Design the screw that turns a stepper's rotation into the closing stroke of a small gripper. Heights are from the motor's front face. The shaft is 5 mm in diameter and 23 mm long, with a flat 2 mm from its axis over the last 20 mm; round it stands a boss 2 mm high, and the rotor can be pushed back 0.6 mm. An M10 × 1.5 nut, 14 mm long, runs with its lower face between 9.4 and 34.6 mm, and must always overlap the screw by at least 8 mm. A 19.4 mm well surrounds the screw up to 5 mm, and a 1.5 mm key can reach in from the side at 5.7 mm. Closing pulls the screw off the shaft with 50 N, or 300 N at a stall, when the torque is about 0.24 N m. The free end has no bearing. Dry indoor use, greased thread, 200 a year.

Torque and pull are separate jobs here, so they get separate means. Two M3 set screws in a 12 × 5 mm collar take the torque, one on the shaft's flat and one at 90° to it. The pull goes into retaining compound in a 5.03 mm reamed bore, 19.8 mm deep: less the flat and the set screws' holes, about 230 mm² at 5 MPa holds 1150 N against 300 N.

The collar starts 3.2 mm above the motor's face. That leaves 1.2 mm over the boss, enough for the rotor's 0.6 mm of float, and sets the set screws at the key's height. At 40 mm long, the screw ends at 43.2 mm and still overlaps the nut by 8.6 mm at the top.

The shaft's end stops on a 3.5 mm web, whose hole lets air out as the wet bore goes on. Above it the screw is hollow, 5.5 mm wide. A relief groove ends the thread at the collar. I turn it from 303 stainless, which cuts cleanly and needs no plating.

CAD program (build123d, mm):

```python
"""Lead screw. Its z = 0 is the collar's lower end, 3.2 mm above the motor's front face; FACE_Z and SCREW_Z count from the gripper's rear face."""

from math import ceil, radians, tan
from build123d import *

FRONT_CAP_T = 8.5
STACK_T = 20.5
REAR_CAP_T = 9
MOTOR_L = FRONT_CAP_T + STACK_T + REAR_CAP_T
PILOT_H = 2
SHAFT_D, SHAFT_L = 5, 23
FLAT_AT = 2
EDGE_BREAK = 0.3
REAR_T = 10
FACE_Z = REAR_T + MOTOR_L  # the motor's front face
SCREW_D, SCREW_PITCH, SCREW_L = 10, 1.5, 40
COLLAR_GAP = 1.2  # over the motor's boss: the collar stays clear when the rotor is pushed back 0.6
SCREW_Z = FACE_Z + PILOT_H + COLLAR_GAP
THREAD_ANGLE = 60
SCREW_CREST_D, SCREW_ROOT_D, SCREW_ROOT_W = 9.9, 8.05, 0.25  # M10 6g: the play comes off the screw
COLLAR_D, COLLAR_L = 12, 5  # the foot that takes the set screws
RELIEF_D, RELIEF_W = 7.8, 2.5  # at the thread's end
SCREW_BORE_D = 5.03  # reamed for the motor's shaft and a film of retaining compound
SCREW_BORE_L = FACE_Z + SHAFT_L - SCREW_Z
SCREW_WEB_D, SCREW_WEB_T = 3.5, 3.5  # the shaft's end stops on this web
SCREW_TOP_D = 5.5
SCREW_CHAMFER = 1
SET_SCREW_H = COLLAR_L / 2
SET_SCREWS = [(0, FLAT_AT), (90, SHAFT_D / 2)]  # angle from the flat, and where the tip bears: one on the flat, one on the round
SCREW_GROOVE_Z = COLLAR_L + RELIEF_W - SCREW_PITCH  # where the screw's groove starts, at +x
BOTTOM = (Align.CENTER, Align.CENTER, Align.MIN)
TOP = (Align.CENTER, Align.CENTER, Align.MAX)


def lead_in(d):
    """The chamfer at the mouth of a hole that runs up from z = 0."""
    with BuildPart(mode=Mode.PRIVATE) as mouth:
        Cone(d / 2 + EDGE_BREAK, d / 2, EDGE_BREAK, align=BOTTOM)
    return mouth.part


def thread_groove(root_d, root_w, mouth_d):
    """One right-handed turn of a thread's groove, from z = 0 at +x."""
    mouth_w = root_w + abs(mouth_d - root_d) * tan(radians(THREAD_ANGLE / 2))
    with BuildPart(mode=Mode.PRIVATE) as groove:
        with BuildLine() as path:
            Helix(SCREW_PITCH, SCREW_PITCH, root_d / 2)
        with BuildSketch(Plane.XZ):
            Polygon((root_d / 2, -root_w / 2), (mouth_d / 2, -mouth_w / 2), (mouth_d / 2, mouth_w / 2), (root_d / 2, root_w / 2), align=None)
        sweep(path=path.line, is_frenet=True)
    return groove.part


def make_ring(outer, inner, thickness):
    with BuildPart() as ring:
        Cylinder(outer / 2, thickness)
        Cylinder(inner / 2, thickness, mode=Mode.SUBTRACT)
    return ring.part


groove = thread_groove(SCREW_ROOT_D, SCREW_ROOT_W, SCREW_CREST_D + 0.15)
with BuildPart() as screw:
    Cylinder(SCREW_CREST_D / 2, SCREW_L, align=BOTTOM)
    chamfer(screw.edges().filter_by(GeomType.CIRCLE).sort_by(Axis.Z)[-1], SCREW_CHAMFER)
    # Thread and its relief
    for turn in range(ceil((SCREW_L - SCREW_GROOVE_Z) / SCREW_PITCH) + 1):
        with Locations((0, 0, SCREW_GROOVE_Z + turn * SCREW_PITCH)):
            add(groove, mode=Mode.SUBTRACT)
    with Locations((0, 0, COLLAR_L + RELIEF_W / 2)):
        add(make_ring(2 * SCREW_D, RELIEF_D, RELIEF_W), mode=Mode.SUBTRACT)
    # Collar
    with BuildSketch(Plane.XZ) as collar:
        Rectangle(COLLAR_D / 2, COLLAR_L, align=Align.MIN)
        chamfer(collar.vertices().group_by(Axis.X)[-1], EDGE_BREAK)
    revolve(axis=Axis.Z)
    # Bore for the motor's shaft, the web that it stops on, and the hollow top
    Cylinder(SCREW_BORE_D / 2, SCREW_BORE_L, align=BOTTOM, mode=Mode.SUBTRACT)
    add(lead_in(SCREW_BORE_D), mode=Mode.SUBTRACT)
    Cylinder(SCREW_WEB_D / 2, SCREW_L, align=BOTTOM, mode=Mode.SUBTRACT)
    with Locations((0, 0, SCREW_L)):
        Cylinder(SCREW_TOP_D / 2, SCREW_L - SCREW_BORE_L - SCREW_WEB_T, align=TOP, mode=Mode.SUBTRACT)
    # M3 for the two set screws
    with Locations(*[Rot(0, 0, angle) * Location((0, 0, SET_SCREW_H), (-90, 0, 0)) for angle, _ in SET_SCREWS]):
        Cylinder(1.5, SCREW_D, align=BOTTOM, mode=Mode.SUBTRACT)

result = screw.part
```
